- Purpose: backs the thin top of a robot-tool frame where the robot's flange bolts pull on it. 150 a year.
- Datum: the flange axis. 0° points along the frame.
- Above it lies the frame's 4 mm steel top, whose underside is flat for 185 mm along the frame. The top has openings of 52 mm for the spigot, 12 mm for the flange bolts and dowel and 10 mm for the M8 screws, but none over the clip's screw. Beside it stand two lengthwise ribs with inner faces 192 mm apart.
- An adapter ring on top of the sheet has a 50 mm spigot that reaches 8 mm below the sheet. Four M8 screws come down from it on a 125 mm circle at 30, 150, 210 and 330°, and reach 9.5 mm below the sheet.
- A 10 mm dowel sits on the same circle at 90°.
- Six M10 flange bolts go up from below, on that circle, every 60° from 0°.
- A lead clip hangs underneath by an M4 screw, 46 mm from the axis towards the dowel.
- The flange carries 690 N m of tilting moment.
- The frame is welded, and its heat moves nearby faces.

Tilting puts up to 2 × 690 / (6 × 0.0625) = 3.7 kN on one flange bolt, and a 4 mm sheet shouldn't take bolt heads directly. A plate of S355 under it does, and welds to the rest of the frame.

It is 192 mm wide so that it touches both ribs and passes the bolts' pull straight into them. Along the frame it is 170 mm, which stays clear of the top's bends. At 10 mm thick it gives the M8 screws their whole 9.5 mm of thread.

The outline is laser-cut and tumbled. The 50 mm bore, the reamed dowel hole and the M8 threads are cut only after welding, since the heat would pull them out of place. The flange bolts get plain 11 mm holes, because spigot and dowel do the locating. The M4 thread for the clip goes right through and is cut before welding, because the sheet then closes its far end. A clip can sit a little out of place.

The model, in CadQuery:

```python
"""Adapter pad."""

import math
import cadquery as cq

LEAD_IN = 0.4  # chamfer at the mouth of tapped and reamed holes
CLEAR = {3: 3.4, 4: 4.5, 5: 5.5, 6: 6.6, 8: 9, 10: 11}


def sin(angle):
    return math.sin(math.radians(angle))


def cos(angle):
    return math.cos(math.radians(angle))


CLIP_TAB = 11
FRAME_RIB_Y = 96  # inner faces of the two ribs
ADAPTER_PAD, ADAPTER_PAD_LENGTH = 10, 170
FLANGE_PCD = 125
FLANGE_DOWEL = 10
FRAME_SPIGOT = (50, 12)
FLANGE_BOLTS = [(FLANGE_PCD / 2 * cos(a), FLANGE_PCD / 2 * sin(a)) for a in range(0, 360, 60)]
RING_SCREWS = [(FLANGE_PCD / 2 * cos(a), FLANGE_PCD / 2 * sin(a)) for a in (30, 150, 210, 330)]
RING_DOWEL = (0, FLANGE_PCD / 2)
CLIP_Y = 35

pad = (
    cq.Workplane("XY")
    .box(ADAPTER_PAD_LENGTH, 2 * FRAME_RIB_Y, ADAPTER_PAD, centered=(True, True, False))
    .faces(">Z")
    .workplane(origin=(0, 0, 0))
    .hole(FRAME_SPIGOT[0])
    # M8 ring taps
    .pushPoints(RING_SCREWS)
    .cskHole(8, 8 + 2 * LEAD_IN, 90)
    # M10 flange bolts
    .pushPoints(FLANGE_BOLTS)
    .hole(CLEAR[10])
    # ring dowel
    .pushPoints([RING_DOWEL])
    .cskHole(FLANGE_DOWEL, FLANGE_DOWEL + 2 * LEAD_IN, 90)
    # M4 clip tap, from below
    .faces("<Z")
    .workplane(origin=(0, CLIP_Y + CLIP_TAB, 0))
    .cskHole(4, 4 + 2 * LEAD_IN, 90)
)

result = pad
```
